Design the lower plate of a quadcopter, which holds the arm roots together, carries the battery and shares out its 60 A. From the plate's centre, with X forward, four arms lie on the diagonals, each with two M2.5 threads 55 mm out and 11.5 mm to either side; each arm pulls outward with 42 N. The pack is 138 x 43 x 25 mm, centred 9 mm forward on a 78 x 40 mm pad, and presses down with 33 N in a hard landing. A strap 20 mm wide and 1.2 mm thick passes round pack and plate at X = 0. Two cords over the pack, at Y = 18 and -18 mm, are tied through the plate at X = 81 and -81 mm. A lamp, 12 mm fore and aft by 28 mm, sticks under the tail. Yearly need: 10,000.

One piece has to be both structure and conductor, so I use copper-clad glass-fibre laminate, 1.6 mm thick, made on a circuit-board line. It replaces a separate wiring harness, and all solder pads go on the top face, away from the ground.

The middle is 112 mm wide, and its cut corners leave 3.7 mm of laminate outside the arm screws' 2.9 mm holes. Two tabs, 54 mm wide, bring the length to 176 mm. They run under the pack's ends, which reach 60 mm back and 78 mm forward, and the rear one takes the lamp.

Strap slots of 24 x 3 mm lie 22.1 mm each side of the middle, so the strap drops straight down the pack's flanks. Four 24 x 4 mm slots in the tabs take the cords. Two 11 x 30 mm lightening windows start just beyond the battery pad. Another opening, 34 x 10 mm, lies near the right edge. Inside corners are rounded for the router.

The model, in FreeCAD:

```python
"""Bottom plate. Shares the battery's current among the four speed controllers; all solder pads lie on its top."""

import math

import FreeCAD as App
import Part
from FreeCAD import Vector

PLATE = 1.6
ARM_ANGLES = (45, 135, 225, 315)
POST_AT = 55
POST_Y = 11.5
FRAME_HOLE = 2.9
BOTTOM_HALF, BOTTOM_CORNER, TAB_END, TAB_HALF = 56, 29, 88, 27
POSTS = [(POST_AT, s * POST_Y) for s in (1, -1)]
BATTERY = (138, 43, 25)
STRAP_W = 20
STRAP_T = 1.2


def on_arms(points):
    """Places on all four arms, from points along and across one."""
    places = []
    for a in ARM_ANGLES:
        c, s = math.cos(math.radians(a)), math.sin(math.radians(a))
        places += [(x * c - y * s, x * s + y * c) for x, y in points]
    return places


def upright_edges(shape):
    return [e for e in shape.Edges if e.BoundBox.ZLength > PLATE / 2]


def window(x, y, length, width, radius):
    """Rectangular window with rounded corners, centred on x, y."""
    box = Part.makeBox(length, width, PLATE, Vector(x - length / 2, y - width / 2, 0))
    return box.makeFillet(radius, upright_edges(box))


def slot(x, y, length, width):
    """Round-ended slot along X, centred on x, y; length is overall."""
    r = width / 2
    h = length / 2 - r
    a, b = Vector(x - h, y - r, 0), Vector(x + h, y - r, 0)
    c, d = Vector(x + h, y + r, 0), Vector(x - h, y + r, 0)
    wire = Part.Wire([
        Part.LineSegment(a, b).toShape(),
        Part.Arc(b, Vector(x + h + r, y, 0), c).toShape(),
        Part.LineSegment(c, d).toShape(),
        Part.Arc(d, Vector(x - h - r, y, 0), a).toShape(),
    ])
    return Part.Face(wire).extrude(Vector(0, 0, PLATE))


def bottom_blank():
    neck = BOTTOM_HALF + BOTTOM_CORNER - TAB_HALF
    quarter = [(TAB_END, TAB_HALF - 4.5), (TAB_END - 4.5, TAB_HALF), (neck, TAB_HALF),
               (BOTTOM_CORNER, BOTTOM_HALF)]
    upper = quarter + [(-x, y) for x, y in reversed(quarter)]
    outline = upper + [(x, -y) for x, y in reversed(upper)]
    wire = Part.makePolygon([Vector(x, y, 0) for x, y in outline + outline[:1]])
    blank = Part.Face(wire).extrude(Vector(0, 0, PLATE))
    corners = [e for e in upright_edges(blank) if abs(e.CenterOfMass.y) > BOTTOM_HALF - 1]
    blank = blank.makeFillet(8, corners)
    tabs = [e for e in upright_edges(blank) if abs(e.CenterOfMass.y) < TAB_HALF + 1]
    return blank.makeFillet(2, tabs)


slots = [slot(x, y, 24, 4) for x in (-70, 70) for y in (-18, 18)]
rear_window = window(0, -42, 34, 10, 3)
# lightening windows
windows = [window(x, 0, 11, 30, 2) for x in (-45, 45)]
# strap slots
strap_y = (BATTERY[1] + STRAP_T) / 2
strap_slots = [slot(0, y, STRAP_W + 4, 3) for y in (-strap_y, strap_y)]
post_holes = [Part.makeCylinder(FRAME_HOLE / 2, PLATE, Vector(x, y, 0)) for x, y in on_arms(POSTS)]

result = bottom_blank().cut(slots + [rear_window] + windows + strap_slots + post_holes)
Part.show(result)
```
